Two fine-focus knobs, one on each side of a microscope, must turn as one. Design the shaft between them. Measure from its middle, left positive.

It runs in two brass plates with 4 mm holes, at ±116.4 to ±117.9, and passes through a tube of 4.5 bore that reaches to ±107.8. A small steel gear, 2 wide with a 4 mm bore, sits at +114.3 to +116.3 and must turn with the shaft.

The knobs are plastic. Each has a D-shaped bore of 3.94, with its flat 1.5 from the axis, between 126 and 134; three crush ribs across from the flat press it on the shaft's. They must stay on when pulled, but the plastic must not be squeezed endwise. Beyond them there is room to ±141.

Torque is at most 0.005 N m in use, 0.016 if forced. One scale tick is 3.6°; the right knob may lag the gear by no more than a tenth of that. 600 a year.

The holes and the tube allow a 4 mm shaft, ground to 3.97 so that it turns freely in the plates. Twist is no problem: from the right knob to the gear it is 5 N mm x 245/(77,000 x 24.4) = 0.00065 rad, or 0.04°, a hundredth of a tick. A forced 0.016 N m means under 2 MPa.

The gear sits on a knurled seat raised to 4.02, only as long as the gear is wide. The rest of the shaft still slides through everything else from the left.

Both ends carry a flat 1.5 from the axis for the knobs. These are a light press on the 3.97 shaft, and their ribs keep flat on flat, so no play adds to the twist. At ±134 the shaft steps down to M3. Washer and nut tighten on that shoulder, so they keep the knob on without clamping the plastic. The threads end at ±139.5.

303 turns and threads cleanly and needs no plating, which would alter the running fit.

CAD program (build123d, mm):

```python
"""Fine shaft. Ground to run in the two gear bridges; the input gear is pressed on a knurled seat. The nuts tighten on its shoulders, not on the knobs"""

from build123d import *

CUT = Mode.SUBTRACT
SIDES = (-1, 1)
PITCH = {2: 0.4, 2.5: 0.45, 3: 0.5, 4: 0.7, 5: 0.8, 6: 1, 8: 1.25}
HUB_S = 91
HUB_L = 12
HUB_FACE = HUB_S + HUB_L
GEAR_STEP = 2.8
GEAR_L = 7.5
GEAR_W = 2
GEAR_PLAY = 0.1
SHAFT_D = 4
SHAFT_FLAT = 1.5
FLAT_S = 126
NUT_S = 134
BRIDGE_S = HUB_FACE + 2 * GEAR_STEP + GEAR_L + 0.3
INPUT_W = GEAR_W
INPUT_S = BRIDGE_S - GEAR_PLAY - INPUT_W


def outline(points):
    """A closed outline: (u, v) is a corner, (u, v, r) a rounded one, and (u, v, "arc") a point on an arc between its neighbours."""
    corner = lambda k: points[k % len(points)][:2]
    edges = [Edge.make_three_point_arc(corner(k - 1), corner(k), corner(k + 1)) if p[-1] == "arc" else Edge.make_line(corner(k), corner(k + 1))
             for k, p in enumerate(points) if points[(k + 1) % len(points)][-1] != "arc"]
    with BuildSketch() as sketch:
        add(Face(Wire(edges)))
        for u, v, r in (p for p in points if len(p) == 3 and p[2] not in ("arc", 0)):
            fillet(sketch.vertices().sort_by_distance((u, v, 0))[0], r)
    return sketch.sketch


def block(x0, x1, y0, y1, z0, z1, mode=Mode.ADD):
    with Locations(((x0 + x1) / 2, (y0 + y1) / 2, (z0 + z1) / 2)):
        Box(abs(x1 - x0), abs(y1 - y0), abs(z1 - z0), mode=mode)


def turned(profile, mode=Mode.ADD):
    """Revolves (r, z) points about z."""
    revolve(Plane.XZ * outline(profile), Axis.Z, mode=mode)


def threaded_end(d, pitch, tip, shoulder):
    """The profile of an outside thread, from its chamfered tip to the relief at its shoulder."""
    way, root = (1 if shoulder > tip else -1), d / 2 - 0.7 * pitch
    relief = shoulder - way * 2 * pitch
    return [(root, tip), (d / 2, tip + way * 0.7 * pitch), (d / 2, relief), (root, relief), (root, shoulder)]


def shaft_flat(end):
    return (SHAFT_FLAT, SHAFT_D / 2, -SHAFT_D / 2, SHAFT_D / 2, end * (FLAT_S - 1.5), end * NUT_S)


r, seat, tip = SHAFT_D / 2 - 0.015, SHAFT_D / 2 + 0.01, NUT_S + 5.5
with BuildPart() as part:
    turned([(0, -tip), *threaded_end(3, PITCH[3], -tip, -NUT_S), (r - 0.1, -NUT_S), (r, 0.1 - NUT_S), (r, INPUT_S), (seat, INPUT_S), (seat, INPUT_S + INPUT_W), (r, INPUT_S + INPUT_W),
            (r, NUT_S - 0.1), (r - 0.1, NUT_S), *reversed(threaded_end(3, PITCH[3], tip, NUT_S)), (0, tip)])
    for end in SIDES:
        block(*shaft_flat(end), CUT)

result = part.part
```
